At shows and in the workshop our underwater vehicle lies in a stand, and visitors should see the hull, not the stand. This is the upright that the hull rests in. The floor under the hull's axis is your datum.

The hull is a cylinder of 232.5 mm radius, true to 1 mm, with its axis 432 mm up. A plate 20 mm thick and 190 mm high stands on the floor along the hull and butts against the middle of your inner face; it has M5 threads in its end at 45 and 160 mm height, and is glued on as well.

The vehicle weighs 4,150 N and rests on two pairs of uprights, but on a poor floor one of a pair may take everything that rests on the pair: up to 63% of the weight in front, where the centre of gravity is nearer. It mustn't tip on a 15 degree slope. Indoors only. Three per vehicle, so thirty a year.

To stay out of sight the upright is clear acrylic, 20 mm thick. Laser cutting suits thirty a year and leaves the edges polished, but also under tension, and glue or an alcohol cleaner would craze them. So each upright is annealed after cutting, for seven hours at 80 °C, and cooled slowly before it is glued.

Tipping sets the width. With the weight 432 mm up, 15° needs 116 mm to each side. The foot is 350 mm wide, which holds to atan(175/432) = 22°.

The top is cut to the hull's own 232.5 mm radius, so a hull of just that size spreads its load over an arc instead of two points. One upright may have to carry 63% of the weight: 2,610 N over 326 × 20 mm, or 0.4 MPa. A hull 1 mm smaller bears only round the middle of the arc, and one 1 mm larger on its two ends, which it pushes apart with 1,280 N. That bends the upright most if the floor touches it only in the middle: 1,280 × 166 + 1,305 × 163 = 425,000 N mm on a section 199.5 mm high and 20 mm thick. With the pull itself that makes 3.5 MPa, and about 7 MPa at the edge of the upper hole. Annealed acrylic bears 10 MPa for good. The arc ends in flat lands 12 mm wide, because running it out to the edge would leave brittle points. That makes the upright 266 mm high at the sides and 199.5 mm in the middle.

Two 5.5 mm holes on the centreline, at 45 and 160 mm, take the screws into the plate. The upper one keeps 37 mm of acrylic above it.

CAD program (build123d, mm):

```python
"""Cradle saddle."""

import math
from typing import NamedTuple
from build123d import *

PITCH = {3: 0.5, 4: 0.7, 5: 0.8, 6: 1, 8: 1.25, 10: 1.5, 12: 1.75, 16: 1.5, 20: 1.5, 22: 1.5}  # ISO 261; fine from M16 on
CLEAR = {3: 3.4, 4: 4.5, 5: 5.5, 6: 6.6, 8: 9, 10: 11}  # ISO 273, medium


def tand(angle):
    return math.tan(math.radians(angle))


def facing(point, way):
    """A place at point, with its z along way."""
    return Plane(origin=point, z_dir=way).location


def on_face(points, z, way=1):
    """Places on the face at z, which looks up (1) or down (-1)."""
    return [facing((x, y, z), (0, 0, way)) for x, y in points]


class Holes(NamedTuple):
    """Like holes. Each place lies on the face, and its z points out of the work."""

    places: list
    d: float
    depth: float
    thread: float = 0  # tapped length
    sink: float = 0  # countersink diameter
    ream: bool = False
    lead: float = 0.3  # how far a curved face rises beside the place


HULL_R = 232.5
AXIS_Z = 432  # above the floor
SADDLE_W = 350
SADDLE_T = 20
SADDLE_LAND = 12
CRADLE_SCREW_ZS = (45, 160)


def hole_shape(holes):
    """One hole with its countersink, its thread at the major diameter, and the drill's point."""
    r, core = holes.d / 2, (holes.d - PITCH[holes.d] if holes.thread else holes.d) / 2
    mouth = [(holes.sink / 2 + holes.lead, holes.lead), (r, r - holes.sink / 2)] if holes.sink else [(r, holes.lead)]
    thread = [(r, -holes.thread), (core, -holes.thread)] if holes.thread else []
    with BuildPart() as hole:
        with BuildSketch(Plane.YZ):
            Polygon((0, holes.lead), (0, -holes.depth - core * tand(31)), (core, -holes.depth), *thread[::-1], *mouth[::-1], align=None)
        revolve(axis=Axis.Z)
    return hole.part


def drill(*patterns):
    """Puts the holes into the piece that is being built."""
    for holes in patterns:
        shape = hole_shape(holes)
        with Locations(*holes.places):
            add(shape, mode=Mode.SUBTRACT)


SADDLE_HOLES = Holes(on_face([(0, z) for z in CRADLE_SCREW_ZS], SADDLE_T), CLEAR[5], SADDLE_T + 1)


def saddle_outline(radius):
    """Its origin lies on the floor, under the hull's axis; y is up, and z runs through the thickness."""
    top = AXIS_Z - math.sqrt(radius**2 - (SADDLE_W / 2 - SADDLE_LAND) ** 2)
    with BuildSketch() as outline:
        Rectangle(SADDLE_W, top, align=(Align.CENTER, Align.MIN))
        with Locations((0, AXIS_Z)):
            Circle(radius, mode=Mode.SUBTRACT)
    return outline.sketch


with BuildPart() as saddle:
    extrude(saddle_outline(HULL_R), SADDLE_T)
    drill(SADDLE_HOLES)

result = saddle.part
```
